- The hard centre of a small barrel roller; nine of them ring a mecanum wheel of 40 mm radius.
- Turns freely on a fixed, greased steel pin of 2.5 mm, between two ABS faces 36.2 mm apart.
- A soft tread, 31 mm long and 11.7 mm across at its ends, is moulded onto it later. The tread must not creep along or come off, and its mould needs somewhere to shut.
- The roller's middle lies 32.5 mm from the axle, its pin at 45 degrees. No hard part may reach the floor, even when the wheel leans 1.5 degrees.
- Up to 9 N on one roller.
- Dusty classrooms, dry in winter and humid in summer.
- 108,000 a year.

Nylon runs well on greased steel and stands up to moulding a tread over it, so the core is PA6. Its drawback is swelling, about 0.25 mm over this length. At 35.4 mm long the core has 0.8 mm of end play in all, and the 2.7 mm bore leaves 0.1 mm all round the pin. Two side pins meeting in the middle form the bore, and 108,000 pieces a year pay for that mould.

Under the tread the body is 7.5 mm across, with a 9.4 mm ring at the middle whose shoulders stop the tread from creeping. At each end an 8.4 mm collar lies half under the tread and half outside, and the tread's mould shuts on it.

Beyond a 6.4 mm neck, each end has a thin 9.4 mm flange. It reaches 39.3 mm from the axle, just inside the wheel's 40 mm. Its face falls back 0.2 mm from a 5 mm circle, so it rubs only near the pin, where friction has the least lever.

The model, in build123d:

```python
"""Roller core."""

from build123d import *

tread_l = 31
core_l = 35.4
core_d, core_key_w = 7.5, 2.4
collar_d, collar_t = 8.4, 0.4
core_neck_d = 6.4
flange_d, flange_t = 9.4, 0.8
thrust_d, flange_fall = 5, 0.2  # the flange bears only near the pin
core_bore = 2.7
lead_in = 0.4


def turned(*points):
    """A solid of revolution about z, from (radius, z) points."""
    with BuildPart() as solid:
        with BuildSketch(Plane.XZ):
            Polygon(*points, align=None)
        revolve(axis=Axis.Z)
    return solid.part


def core_profile():
    """Radius and z along the core's skin: flange, neck, collar, and a key ring under the middle of the tread."""
    end, tread = core_l / 2, tread_l / 2
    half = [(flange_d / 2, core_key_w / 2), (core_d / 2, core_key_w / 2 + flange_d / 2 - core_d / 2), (core_d / 2, tread - collar_t), (collar_d / 2, tread - collar_t),
            (collar_d / 2, tread + collar_t), (core_neck_d / 2, tread + collar_t), (core_neck_d / 2, end - flange_t), (flange_d / 2, end - flange_t),
            (flange_d / 2, end - flange_fall), (thrust_d / 2, end)]
    return [(r, -z) for r, z in reversed(half)] + half


end, bore = core_l / 2, core_bore / 2
with BuildPart() as core:
    add(turned(*core_profile(), (bore + lead_in, end), (bore, end - lead_in), (bore, lead_in - end), (bore + lead_in, -end)))

result = core.part
```
